Under a mixer's head a 19-tooth pinion of module 2 rolls round inside this fixed gear, on an orbit of 44 mm radius. Heights are in mm below the head's underside. The pinion's teeth lie at 12 to 32, and 40 N m on its shaft gives a tooth force of 2.1 kN. The head has M8 threads at 0, 90, 180 and 270° and 8 mm dowels at 45 and 205°, all on a 75 mm radius. The pinion's carrier turns below; its upright rim, of 72 to 78 mm radius, reaches up to 29. A wire guard's collar must hang on the gear's outside and turn by hand. Its bore is 168.4 mm, widening to 174.4 below 28. A spring ball in it, 5.5 down, has to hold at −5 and −151.75°. The space is washed down. Make 1,500 a year.

An orbit of 44 mm and 19 teeth of module 2 call for 63 teeth. They are broached straight through, so the ring is open at both ends. I turn it from heat-treated 42CrMo4 hollow bar and nickel-plate it against washing water.

The ring is 33 mm high, to cover the pinion. Its outside of 168 mm is the collar's bearing, and a lip of 174 mm on the last 5 mm carries the collar's weight. Two shallow dimples take the spring ball.

A groove 7 mm deep, from 70 to 80 mm radius, lets the carrier's rim run 4 mm inside the ring and hold back grease. The screw heads sit in counterbores 14 mm wide and 16 mm deep, 4 mm above that rim. The counterbores leave 2.5 mm of steel behind the tooth roots and 2 mm toward the outside, which is the ring's thinnest wall. The dowels take the tooth force, which pushes on one side of the ring only. Where its line runs through a dowel, that one carries all of it: 2.1 kN / cos 20° = 2.2 kN, or 45 N/mm² of shear over its 50 mm², which is little for a steel pin.

The model, in FreeCAD:

```python
"""Ring gear."""

import FreeCAD as App
import Part
from FreeCAD import Vector
from math import acos, cos, degrees, pi, radians, sin, tan


def polar(r, angle):
    return Vector(r * cos(radians(angle)), r * sin(radians(angle)), 0)


MODULE, BACKLASH = 2, 0.15
RING_TEETH = 63
RING_R, RING_H, LIP_R, LIP_H, RING_PCR = 84, 33, 87, 5, 75
RING_GROOVE, RING_SEAT = (10, 7), 16  # the carrier's rim runs in the groove, under the screws' heads
RING_BORE_R = MODULE * (RING_TEETH - 1.6) / 2
EDGE = 0.5
RING_SCREWS, RING_DOWELS = [polar(RING_PCR, a) for a in (0, 90, 180, 270)], [polar(RING_PCR, a) for a in (45, 205)]
CAM_Z = -5.5
PLUNGER_ANGLE = -5
GUARD_SWING = 146.75
GUARD_DETENT = 2.8


def turned():
    """The round blank, with chamfered corners and bore mouths."""
    outside = [
        (LIP_R - EDGE, -RING_H),
        (LIP_R, EDGE - RING_H),
        (LIP_R, LIP_H - RING_H - EDGE),
        (LIP_R - EDGE, LIP_H - RING_H),
        (RING_R, LIP_H - RING_H),
        (RING_R, -EDGE),
        (RING_R - EDGE, 0),
    ]
    inside = [
        (RING_BORE_R + EDGE, 0),
        (RING_BORE_R, -EDGE),
        (RING_BORE_R, EDGE - RING_H),
        (RING_BORE_R + EDGE, -RING_H),
    ]
    points = [Vector(x, 0, z) for x, z in outside + inside]
    profile = Part.Face(Part.makePolygon(points + points[:1]))
    return profile.revolve(Vector(0, 0, 0), Vector(0, 0, 1), 360)


def ring_outline(teeth=RING_TEETH, thin=-BACKLASH, tip=1.25, root=0.9):
    """The toothed opening. Its involute teeth of 20 degrees are the ring's gaps, one of them on +x; its tip and root are in modules from the pitch circle."""
    pitch_r, pressure = teeth * MODULE / 2, radians(20)
    base_r, tip_r, root_r = pitch_r * cos(pressure), pitch_r + tip * MODULE, pitch_r - root * MODULE

    def involute(a):
        return tan(a) - a

    def half(r):
        return degrees(pi / 2 / teeth - thin / 2 / pitch_r + involute(pressure) - involute(acos(base_r / r)))

    def spline(points):
        curve = Part.BSplineCurve()
        curve.interpolate(points)
        return curve.toShape()

    radii = [root_r + (tip_r - root_r) * f for f in (0, 0.1, 0.3, 0.6, 1)]
    edges = []
    for a in (360 * k / teeth for k in range(teeth)):
        rising = [polar(r, a - half(r)) for r in radii]
        falling = [polar(r, a + half(r)) for r in reversed(radii)]
        following = polar(root_r, a + 360 / teeth - half(root_r))
        edges += [
            spline(rising),
            Part.Arc(rising[-1], polar(tip_r, a), falling[0]).toShape(),
            spline(falling),
            Part.Arc(falling[-1], polar(root_r, a + 180 / teeth), following).toShape(),
        ]
    return Part.Wire(edges)


def detent(angle, depth=2):
    """A drilled hole, point included, from the rim towards the axis."""
    r, end = GUARD_DETENT / 2, RING_R - depth
    outward = polar(1, angle)
    bottom = polar(end, angle) + Vector(0, 0, CAM_Z)
    drilled = Part.makeCylinder(r, depth, bottom, outward)
    point = Part.makeCone(r, 0, 0.3 * GUARD_DETENT, bottom, outward * -1)
    return drilled.fuse(point)


lower_end = Vector(0, 0, -RING_H)
groove = Part.makeCylinder(RING_PCR + RING_GROOVE[0] / 2, RING_GROOVE[1], lower_end).cut(
    Part.makeCylinder(RING_PCR - RING_GROOVE[0] / 2, RING_GROOVE[1], lower_end)
)
counterbores = [Part.makeCylinder(14 / 2, RING_SEAT, p + lower_end) for p in RING_SCREWS]
screw_holes = [Part.makeCylinder(9 / 2, RING_H, p + lower_end) for p in RING_SCREWS]
dowels = [Part.makeCylinder(8.03 / 2, RING_H, p + lower_end) for p in RING_DOWELS]

gear = turned().cut(Part.Face(ring_outline()).extrude(lower_end)).cut(groove)
for hole in counterbores + screw_holes + dowels:
    gear = gear.cut(hole)
for a in (PLUNGER_ANGLE, PLUNGER_ANGLE - GUARD_SWING):
    gear = gear.cut(detent(a))

result = gear.removeSplitter()
Part.show(result)
```
